A cylinder slides a rock drill's feed beam forward, and its rod pulls and pushes on two lugs that hang from a flat foot under the beam. The rod's eye is 30 mm wide and turns on a 20 mm pin, whose axis lies 60 mm below the foot's face; the lugs stand 16 mm to either side of the eye's middle. Screw heads under the foot begin 32 mm from that middle plane, and 46 mm ahead of and behind the pin's axis. The force is 20 kN along the beam, either way, shared by both lugs. Stones and drilling water hit the spot, and the shop makes 80 lugs a year.

Each lug takes 10 kN, 60 mm below its root, so it is a short bracket bent in its own plane. Plate does that well: S355, 12 mm thick, laser-cut.

The root is 76 mm wide. There 10 kN × 60 mm bends it with 600,000/(12 × 76²/6) = 52 MPa. From the root the sides run in to a 26 mm radius round the pin, which leaves 16 mm of steel outside the hole. The pin presses with 10,000/(20 × 12) = 42 MPa.

A thickness of 12 mm puts the outer face 28 mm from the middle plane. With the 76 mm root, that leaves the screw heads clear by 4 mm across and 8 mm along. The hole is drilled through both lugs together after welding, so the pin enters freely.

The model, in CadQuery:

```python
"""Extension lug.

x runs along the beam and z up. The pin's axis lies at x = 1780, z = 100, and the foot's face at z = 160.
The lug is drawn from y = 0 to 12; in place, its inner face stands 16 from the eye's middle plane.
"""

import math
import cadquery as cq

EXTENSION_X = (-260, 1780)
EXTENSION_Z = 100
FEED_BOTTOM = 172
EXTENSION_PIN = 20


def make_extension_lug():
    x = EXTENSION_X[1]
    foot = FEED_BOTTOM - 12
    half_width, eye_radius = 38, 26

    # The flanks run from the foot's corners tangent to the eye.
    rise = foot - EXTENSION_Z
    angle = math.atan2(rise, half_width) - math.acos(eye_radius / math.hypot(half_width, rise))
    dx, dz = eye_radius * math.cos(angle), eye_radius * math.sin(angle)

    return (
        cq.Workplane("XZ")
        .moveTo(x + half_width, foot)
        .lineTo(x - half_width, foot)
        .lineTo(x - dx, EXTENSION_Z + dz)
        .threePointArc((x, EXTENSION_Z - eye_radius), (x + dx, EXTENSION_Z + dz))
        .close()
        .moveTo(x, EXTENSION_Z)
        .circle(EXTENSION_PIN / 2)
        .extrude(-12)
    )


result = make_extension_lug()
```
